This link carries up to 30 Nm, in both directions, and 19 Nm of twist along its length, from the knee shaft of a powered brace to a printed calf shell. The datum is the knee axis and the shaft's end face, with x up the leg and y toward the back of the calf. The shaft, 25 mm across, has an M6 screw on its axis, which clamps a cap with a 19 mm foot on the link's outer face. On a 17 mm circle it has three M4 threads at 58.5°, 178.5° and 298.5°, and midway between them three 4 mm dowels standing 4.8 mm proud. Three M4 screws come through the shell from the leg side at x = −85, −110 and −135, y = −28.5, and need threads. A fixed boss lies 1 mm below the shaft's face and a cover 7 mm above it; round the axis, the cover's wall stands at 25 mm radius, with a slot in which the link swings. Shells are exchanged between patients. Five a year.

All the holes are parallel and the main load acts edgewise, so a flat plate will do. I cut it from 5 mm 7075 and drill, ream and tap every hole in one set-up, which keeps the two patterns true to each other.

The straight part is 19 mm high. Its section modulus is 5 × 19² / 6 = 300 mm³, so 30 Nm gives 100 MPa. The twist adds about 145 MPa of shear, and the alloy bears both together. Its end has 6 mm corners and slides into a socket in the shell, which makes exchange quick.

At the knee it widens to a 44 mm eye, clear of the cover's wall. The dowels take the torque: 30,000 / (3 × 8.5) = 1,180 N each, or about 61 MPa on the plate. Their holes are 4.02 mm so that it slides over all three at once. The M4 heads are countersunk, to leave the face flat.

The part in build123d (millimetres):

```python
"""Calf tongue. The shaft's end face is at z = 3, and z points away from the leg."""

import math
from build123d import *

DRIVE_LEAN = 4.5
BAR_SLOPE = 5
THIGH_LEAN = 7
CALF_SLOPE = 15
BENT = 90 + THIGH_LEAN - CALF_SLOPE
FULL_BEND = 120
CLEAR = {2: 2.2, 2.5: 2.7, 3: 3.4, 4: 4.5, 6: 6.6}
SINK = {3: 6.8, 4: 9}  # countersinks for ISO 10642
PIN_SLIP = 0.02  # holes that slide on over several pins at once are reamed or bored this much over their size
KNEE_SCREW_CIRCLE = 17
KNEE_DOWEL = 4
TONGUE_AT, TONGUE_THICK, TONGUE_EYE, TONGUE_LINE, TONGUE_HEIGHT, TONGUE_END = 3, 5, 22, -28.5, 19, -145
TONGUE_TOP, TONGUE_SCREWS = TONGUE_AT + TONGUE_THICK, (-85, -110, -135)


def polar(r, angle):
    return r * math.cos(math.radians(angle)), r * math.sin(math.radians(angle))


def ring(d, count, first=0, centre=(0, 0)):
    """Points evenly spaced on a circle."""
    return [(centre[0] + x, centre[1] + y) for x, y in (polar(d / 2, first + 360 * k / count) for k in range(count))]


def at(points, z):
    return [Pos(x, y, z) for x, y in points]


def rounded(corners):
    """A flat outline through (x, y, radius) corners."""
    with BuildSketch() as flat:
        with BuildLine():
            Polyline(*[c[:2] for c in corners], close=True)
        make_face()
        for x, y, r in corners:
            if r:
                fillet(flat.vertices().sort_by_distance((x, y, 0))[0], r)
    face = flat.face()
    return face if face.normal_at().Z > 0 else -face


def corners(sketch):
    """The vertices at which the outline in a sketch builder turns sharply."""
    kinks = []
    for wire in sketch.wires():
        edges = wire.order_edges()
        kinks += [b @ 0 for a, b in zip(edges, edges[1:] + edges[:1]) if (a % 1).get_angle(b % 0) > 1]
    return [v for v in sketch.vertices() if any((Vector(v) - kink).length < 1e-4 for kink in kinks)]


def lifted(sketch, z):
    return sketch.moved(Pos(0, 0, z))


SECTOR_CLOCK = 90 + FULL_BEND / 2 - BENT  # less DRIVE_LEAN and BAR_SLOPE, this is the angle of the shaft's first thread, 58.5°
EYE_SCREWS, EYE_DOWELS = [ring(KNEE_SCREW_CIRCLE, 3, first + SECTOR_CLOCK - DRIVE_LEAN - BAR_SLOPE) for first in (0, 60)]
TONGUE_HOLES = [(x, TONGUE_LINE) for x in TONGUE_SCREWS]


def tongue_outline(play=0):
    top, bottom = TONGUE_LINE + TONGUE_HEIGHT / 2, TONGUE_LINE - TONGUE_HEIGHT / 2
    with BuildSketch() as outline:
        add(rounded([(TONGUE_END, bottom, 6), (-52, bottom, 30), (0, -20, 0), (0, 19, 0), (-74, top, 30), (TONGUE_END, top, 6)]))
        Circle(TONGUE_EYE)
        fillet([v for v in corners(outline) if v.X < 0], 8)
        if play:
            offset(amount=play)
    return outline.sketch


with BuildPart() as part:
    extrude(lifted(tongue_outline(), TONGUE_AT), TONGUE_THICK)
    with Locations(at(EYE_SCREWS, TONGUE_TOP)):
        CounterSinkHole(CLEAR[4] / 2, SINK[4] / 2, None, 90)
    for points, d in (([(0, 0)], CLEAR[6]), (EYE_DOWELS, KNEE_DOWEL + PIN_SLIP), (TONGUE_HOLES, 4)):
        with Locations(at(points, TONGUE_TOP)):
            Hole(d / 2)

result = part.part
```
